Wire offcuts, 0.5 mm thick and about 4 mm long, fall from two spouts on a turntable and must reach a hose at its centre. The longest are 5.7 mm: a 7 mm lead, less a 0.8 mm board and the 0.5 mm left under it. Datum: the turntable's top face on its axis.

- The fixed spout's opening spans x −2.8 to 1.2. The other's spans x 3.8 to 7.8 and slides outward by up to 17.4 mm. Both span y ±2.2.
- The spouts end 30.7 to 32.5 mm up, as they are adjusted.
- A soft hose, 9 mm outside, comes up the turntable's 18 mm bore and is to be pushed on.
- Five 3 mm cables rise round the hose and bend away at about 7 mm above the face.
- M3 threads are at x 18 and 27, y −27.
- The turntable turns half a turn each way.
- Build rate: 40 machines a year.

The moving spout ends at x 25.2, so one wide mouth can serve every setting and nothing has to follow the spout. Inside, the mouth runs from x −5.5 to 26.9 and is 11 mm across. Its rim is 30 mm up, just under the lowest spout.

From there the walls lead to a neck over the axis. They are 1 to 1.5 mm thick measured level, but only 0.7 to 1.1 mm square to the long slope, which is about the least that prints soundly in PA12 powder. The longest slope falls 26 mm in 24 mm, about 47°, so offcuts slide. The neck is 8 mm outside for the hose and 6 mm inside. That is 0.3 mm wider than the longest offcut is long. A bore of 5.4 mm would pass the usual ones, but be 0.3 mm too narrow for the longest, which could lodge across it. The soft hose stretches to suit.

The cables need the space round the neck. The funnel therefore hangs on a 6 mm wide arm from a post and a 3 mm foot, 19 mm or more to the side.

This lopsided hollow shape is printed in PA12 powder in one piece. A mould would not pay for 40 a year.

CAD program (CadQuery, mm):

```python
"""Scrap funnel. It spans both spouts wherever the moving one stands, and its neck takes the hose. An arm carries it clear of the motor cables."""

import cadquery as cq

FUNNEL_XS = (-7, 28.4)
FUNNEL_HALF = 6.5
FUNNEL_ZS = (4, 30)
FUNNEL_WALL = 1
FUNNEL_NECK_D = 8  # leaves a bore of 6, for offcuts up to 5.7 long
FUNNEL_NECK_L = 12
FUNNEL_SCREWS = [(18, -27), (27, -27)]
CLEARANCE = 3.4
GRIP = 3


def about(middle, half):
    return middle - half, middle + half


def box(xs, ys, zs):
    return cq.Workplane("XY", origin=(xs[0], ys[0], zs[0])).box(
        xs[1] - xs[0], ys[1] - ys[0], zs[1] - zs[0], centered=False
    )


def funnel_cone(inset):
    throat = cq.Sketch().circle(FUNNEL_NECK_D / 2 - inset)
    mouth = (
        cq.Sketch()
        .rect(FUNNEL_XS[1] - FUNNEL_XS[0] - 3 * inset, 2 * (FUNNEL_HALF - inset))
        .vertices()
        .fillet(3 - inset)
    )
    return (
        cq.Workplane("XY")
        .placeSketch(
            throat.moved(cq.Location(cq.Vector(0, 0, FUNNEL_ZS[0]))),
            mouth.moved(cq.Location(cq.Vector(sum(FUNNEL_XS) / 2, 0, FUNNEL_ZS[1]))),
        )
        .loft(ruled=True)
    )


def neck(d):
    return cq.Workplane("XY", origin=(0, 0, FUNNEL_ZS[0])).circle(d / 2).extrude(-FUNNEL_NECK_L)


arm_xs, arm_y, arm_zs = (15, 21), -23, about(FUNNEL_ZS[1] - 5, 2)
result = (
    funnel_cone(0)
    .union(neck(FUNNEL_NECK_D))
    .union(box((14.5, 31), (arm_y - 8, arm_y), (0, GRIP)))
    .union(box(arm_xs, (arm_y, arm_y + 4), (0, arm_zs[1])))
    .union(box(arm_xs, (arm_y, 0), arm_zs))
    .cut(funnel_cone(FUNNEL_WALL))
    .cut(neck(FUNNEL_NECK_D - 2 * FUNNEL_WALL))
    .cut(cq.Workplane("XY").pushPoints(FUNNEL_SCREWS).circle(CLEARANCE / 2).extrude(GRIP))
)
```
